- Holds one end of a ladder rack's movable middle crossbar on the side tube. The owner drops the bar on from above, slides it along and fixes it.
- Side tube: 48 mm outside, running fore and aft, powder coated. A rail runs straight above it, with 85.5 mm between them; the bar comes in sideways through this gap before it drops.
- Crossbar: 48 mm tube, arriving from inboard at the same height. Its end can be cut to suit, and its underside is notched up to 20 mm below its axis.
- An M12 bolt across the truck, under the tube, must stop the bar lifting and keep it in place.
- Load: 670 N down, with the overload factor included; also gusts and bumps from below.
- 10,000 a year, for outdoor use.

The bar must drop on from above, so the part is an upside-down U rather than a ring. It is a strip of S235, 50 × 4 mm, pierced and bent in a progressive die.

The inside is 49.5 mm wide, 1.5 mm more than the tube, so that it goes on over the coating and slides while slack. The M12 bolt draws the legs together and pinches the tube.

The legs reach 50 mm below the centre of the bend. Their 13.5 mm holes are at 30.5 mm, which puts the bolt just over 1 mm under the tube: close enough to stop lifting. That leaves 19.5 mm of leg under the hole's centre, more than a 24 mm washer needs. The saddle is then 78.75 mm tall and passes under the rail with 6.75 mm to spare. The crossbar is welded to the inboard leg and the round back, and its notch clears the nut.

CAD program (CadQuery, mm):

```python
"""Centre saddle."""

import cadquery as cq

TUBE_D = 48
PLATE = 4
TUBE_R = TUBE_D / 2
PLAY = 1.5  # of the saddle on the side tube when slack, for tube tolerance, weld pull and coat; in use the bolt closes it
CLEAR = {10: 11, 12: 13.5, 16: 17.5, 18: 19}  # ISO 273 clearance holes
BAND_W, BAND_R = 50, TUBE_R + PLAY / 2 + PLATE  # width, outside radius
SADDLE_LEG = 50
SADDLE_BOLT_Z = -30.5  # low enough to pass under the side tube
BAND_INNER_R = BAND_R - PLATE

saddle = (
    cq.Workplane("YZ")
    .moveTo(BAND_R, -SADDLE_LEG)
    .lineTo(BAND_R, 0)
    .threePointArc((0, BAND_R), (-BAND_R, 0))
    .lineTo(-BAND_R, -SADDLE_LEG)
    .lineTo(-BAND_INNER_R, -SADDLE_LEG)
    .lineTo(-BAND_INNER_R, 0)
    .threePointArc((0, BAND_INNER_R), (BAND_INNER_R, 0))
    .lineTo(BAND_INNER_R, -SADDLE_LEG)
    .close()
    .extrude(BAND_W / 2, both=True)
)

bolt_hole = (
    cq.Workplane("XZ")
    .center(0, SADDLE_BOLT_Z)
    .circle(CLEAR[12] / 2)
    .extrude(BAND_R + PLATE, both=True)
)

result = saddle.cut(bolt_hole)
```
